- Drives one of two chains that swing a hatch. It passes a cross shaft's torque through a post to the chain outside.
- Datum: the post's inner face, z outward.
- Post: 15 mm thick, with a bronze bush of 20.05 mm bore. The bush's flange ends at z = 17.
- Cross shaft: a 14 mm square socket, 18 mm deep, opens at z = −4 and supports the inner end.
- Chain: 08B-1, 12.7 mm pitch, 7.75 mm between its inner plates, centred on z = 26.5. The driven pinion has 9 teeth and must turn at the same rate.
- Torque: 85 N m at the drive's peak, both ways, slowly.
- It must stay in the post when the shaft is moved; thick paint on the post must not jam it.
- 60 a year.

An equal rate means 9 teeth here too, on a pitch circle of 37.1 mm. The peak torque pulls the chain with 85 / 0.0186 = 4.6 kN, so the teeth need a hard steel.

The square decides the material. At 13.94 mm across flats it sees 85 000 / (0.208 × 13.94³) = 151 MPa in shear, more than soft stainless 304 bears. I use stainless 420, turned from bar, with teeth and square milled before it is hardened and tempered.

- The square is 17 mm long, and 16 mm of it slide into the socket; its corners are turned down to 17.5 mm.
- The journal is 19.9 mm, for a loose dry fit in the bush.
- A shoulder at z = 17.8 stands 0.8 mm off the bush's flange, as end play for paint. A circlip at the post's inner face holds the pinion in.
- The journal ends at z = −3, which leaves a gap of 1 mm to the socket for the 0.8 mm of play, and 1.7 mm of journal behind the groove. If it ran on to z = −4, the shaft would block that play, since the other chain's pinion backs its far end. The 1.2 mm circlip would then have only 0.1 mm to spare in its 1.3 mm groove, and thicker paint on the post's inner face would keep it out.
- The teeth are 7 mm wide, from z = 23 to 30, with chamfered tips to lead the chain on.

The model, in FreeCAD:

```python
"""Lower pinion."""

import math
import FreeCAD as App
import Part
from FreeCAD import Vector

Z = Vector(0, 0, 1)
LEAD_IN = 0.5  # chamfer on bores, spigots and shaft ends
HATCH_CHAIN = dict(pitch=12.7, roller=8.51, inner=7.75, over=11.3, plate=1.55, high=11.8, pin=4.45)  # 08B-1
PINION_TEETH = 9
PINION_W = 7
POST_X = 286
POST_T = 15
PINION_X = 309
SQUARE = 14


def contour(rows):
    """Corners of a turned piece on the XZ plane, from rows of diameter, z and a chamfer if there is one."""
    corners, points = [Vector(row[0] / 2, 0, row[1]) for row in rows], []
    for k, (row, corner) in enumerate(zip(rows, corners)):
        if len(row) > 2:
            points += [corner + (corners[n % len(rows)] - corner).normalize() * row[2] for n in (k - 1, k + 1)]
        else:
            points.append(corner)
    return points


def groove_rows(land, floor, z, width):
    return [(land, z - width / 2), (floor, z - width / 2), (floor, z + width / 2), (land, z + width / 2)]


def half_section(rows):
    points = contour(rows)
    return Part.Face(Part.makePolygon(points + points[:1]))


def pitch_radius(chain, teeth):
    return chain["pitch"] / 2 / math.sin(math.pi / teeth)


def sprocket_gaps(chain, teeth, tooth, flare, z, width):
    """Roller seats on the pitch circle, the first on +x, with straight flanks that open by flare."""
    seat, radius = chain["roller"] / 2 + 0.1, pitch_radius(chain, teeth)
    c, s = math.cos(math.radians(flare)), math.sin(math.radians(flare))
    length = 2 * tooth + seat
    touch_x, touch_y = radius - seat * s, seat * c
    mouth_x, mouth_y = touch_x + length * c, touch_y + length * s
    touch, touch_low = Vector(touch_x, touch_y, z), Vector(touch_x, -touch_y, z)
    mouth, mouth_low = Vector(mouth_x, mouth_y, z), Vector(mouth_x, -mouth_y, z)
    outline = Part.Wire([
        Part.Arc(touch, Vector(radius - seat, 0, z), touch_low).toShape(),
        Part.LineSegment(touch_low, mouth_low).toShape(),
        Part.LineSegment(mouth_low, mouth).toShape(),
        Part.LineSegment(mouth, touch).toShape(),
    ])
    gap = Part.Face(outline).extrude(Z * width)
    return [gap.rotated(Vector(0, 0, 0), Z, k * 360 / teeth) for k in range(teeth)]


PINION_TOOTH, PINION_FLARE, PINION_NECK_D = 2.4, 28, 22.5
PINION_PLAY = 0.8  # end play, so that the circlip goes in on the thickest painted post
PINION_COLLAR, PINION_TEETH_Z = POST_T + 2 + PINION_PLAY, PINION_X - POST_X  # z from the post's inner face
PINION_TIP_D = 2 * (pitch_radius(HATCH_CHAIN, PINION_TEETH) + PINION_TOOTH)
PLUG_Z, PLUG_L = -3, 17  # the journal's end, 1 mm short of the cross shaft's socket to leave room for the end play; the square's length
PINION_HEAD = [(19.9, PINION_COLLAR), (PINION_NECK_D, PINION_COLLAR), (PINION_NECK_D, PINION_TEETH_Z), (PINION_TIP_D, PINION_TEETH_Z, 0.8), (PINION_TIP_D, PINION_TEETH_Z + PINION_W, 0.8)]
LOWER_PINION = [(0, PLUG_Z - PLUG_L), (17.5, PLUG_Z - PLUG_L, LEAD_IN), (17.5, PLUG_Z), (19.9, PLUG_Z, LEAD_IN), *groove_rows(19.9, 19, -0.65, 1.3), *PINION_HEAD, (0, PINION_TEETH_Z + PINION_W)]  # the cross shaft holds its inner end

piece = half_section(LOWER_PINION).revolve(Vector(0, 0, 0), Z, 360)
piece = piece.cut(sprocket_gaps(HATCH_CHAIN, PINION_TEETH, PINION_TOOTH, PINION_FLARE, PINION_TEETH_Z, PINION_W))

side = SQUARE - 0.06
square = Part.makeBox(side, side, PLUG_L, Vector(-side / 2, -side / 2, PLUG_Z - PLUG_L))
around = Part.makeCylinder(SQUARE, PLUG_L, Vector(0, 0, PLUG_Z - PLUG_L)).cut(square)
piece = piece.cut(around)

result = piece
Part.show(result)
```
